- One of two brackets on the flat side of a steel arm that carry a horizontal screw feeder with its hopper.
- Datum: the arm's side wall. The feeder's tube is 60 mm across, its axis 85 mm out.
- The tube has an ear, 50 mm wide and 8 mm thick, that lies on the bracket. Its underside is 4 mm below the tube's axis, and its end stops 10 mm short of the wall.
- The ear has two 6.6 mm holes, 26 mm apart along the arm, 27 mm out from the wall. M6 x 16 screws go in from above.
- Load on one bracket: 200 N down at the tube's axis, plus 21 N m of twist about that axis if the screw jams.
- The feeder is taken off for cleaning.
- 120 a year.

The ear already has the right shape, so the lug is a plain shelf below it: S235 plate, 10 mm thick, 50 mm along the arm and 45 mm out. It stops 10 mm short of the tube. It is cut by laser and welded to the arm.

The weakest section is the row of screw holes. There the weight acts at 58 mm, which makes 11.6 N m, and a jam adds 21. On the 38 mm of width left between and beside the holes that is about 51 MPa, a comfortable figure for S235.

Both holes are tapped M6 right through. The feeder then comes off with two screws from above at each bracket, and nobody has to hold a nut underneath. The threads are cut after welding. The 10 mm thickness gives more depth than the 16 mm screws use.

The part in CadQuery (millimetres):

```python
"""Feeder lug."""

import cadquery as cq

ARM_W = 150
EAR_W = 50
EAR_BOLTS = 26
EAR_BOLT_Y = -102
LUG_L = 45
LUG_T = 10


def make_feeder_lug():
    return (
        cq.Workplane("XY")
        .center(0, -LUG_L / 2)
        .rect(EAR_W, LUG_L)
        .extrude(LUG_T)
        .cut(
            cq.Workplane("XY")
            .pushPoints([(side * EAR_BOLTS / 2, EAR_BOLT_Y + ARM_W / 2) for side in (-1, 1)])
            .circle(6 / 2)
            .extrude(LUG_T)
        )
    )


result = make_feeder_lug()
```
